At the tip of each arm of a spraying drone, the leads leave the arm tube and loop up into the motor controller above it. The loop needs a cover that also lets a lamp shine out. Datum: the tube's axis on the motor mount's flat end face.
- The end face is a 49 mm disc with a 40 mm wide neck that rises to 48 mm.
- M3 threads, 7 mm deep, lie 17 mm to either side and 21 mm up.
- The loop lies from 0 to 34 mm up. It reaches 10.3 mm out of the face within 5 mm of the middle, and 9.3 mm out from there to 8 mm.
- The lamp is 20 mm wide, 36 to 43 mm up, and 3 mm inside the face.
- Sun, rain, spray chemicals and the odd knock.
- 1,200 a year, one shape for all arms.

Light has to pass and knocks have to be survived, so I use translucent polycarbonate. Sun yellows the plain kind and makes it brittle, so it must be a UV-stabilised grade. Some solvents craze it, so it is to be tested with the spray chemicals. At 1,200 a year a simple two-part mould pays, if the shape needs no slides.

A 2.5 mm flange follows the end face. From it rises a long dome, 52 x 26 mm at the end face and reaching 13 mm out from it, with 2 mm walls. Inside it is 11 mm deep, which clears the loop by 0.7 mm. The dome's sides draft by 8 degrees, and its outer edge is rounded to 7 mm. The mould parts at the flange's outer face, and the core forms the flange and the inside of the dome. If the dome's outside met the flange in a sharp corner, a knock could start a crack there. A 1 mm radius fills that corner, and clears the 5.7 mm screw heads by 0.6 mm.

Two 3.4 mm holes take M3 screws. The neck is only 40 mm wide, so just 1.3 mm of plastic stays outside each hole, and the screws must be set gently.

CAD program (build123d, mm):

```python
"""Lamp cover. The origin is the tube's axis on the end face; y points up and z out of the face, so the heights named Z lie along y."""

from build123d import *

M3_CLEAR = 3.4
RING_D = 49
DECK_Z = 48
NECK_W = 40
COVER_SCREW_Y = 17
COVER_SCREW_Z = 21
COVER_T, DOME_Z, DOME_L, DOME_W, DOME_H, DOME_R, DOME_WALL, DOME_DRAFT = 2.5, 16, 52, 26, 13, 7, 2, 8
DOME_ROOT_R = 1  # a sharp corner at the dome's foot could start a crack


def lamp_dome(wall=0):
    """The dome of the lamp cover, or with a wall the room in it, where the leads turn from the tube into the controller."""
    with BuildPart() as dome:
        with BuildSketch():
            with Locations((0, DOME_Z)):
                SlotOverall(DOME_L - 2 * wall, DOME_W - 2 * wall, rotation=90)
        extrude(amount=DOME_H - wall, taper=DOME_DRAFT)
        fillet(dome.edges().group_by(Axis.Z)[-1], DOME_R - wall)
    return dome.part


with BuildPart() as cover:
    with BuildSketch() as flange:
        Circle(RING_D / 2)
        Rectangle(NECK_W, DECK_Z, align=(Align.CENTER, Align.MIN))
        fillet(flange.vertices().group_by(Axis.Y)[-1], 3)
    extrude(amount=COVER_T)
    add(lamp_dome())
    outer_face = cover.faces().filter_by(Axis.Z).sort_by(Axis.Z)[-2]  # the flange's, just below the dome's top
    fillet(outer_face.inner_wires()[0].edges(), DOME_ROOT_R)
    add(lamp_dome(DOME_WALL), mode=Mode.SUBTRACT)
    with Locations((-COVER_SCREW_Y, COVER_SCREW_Z), (COVER_SCREW_Y, COVER_SCREW_Z)):
        Hole(M3_CLEAR / 2)

result = cover.part
```
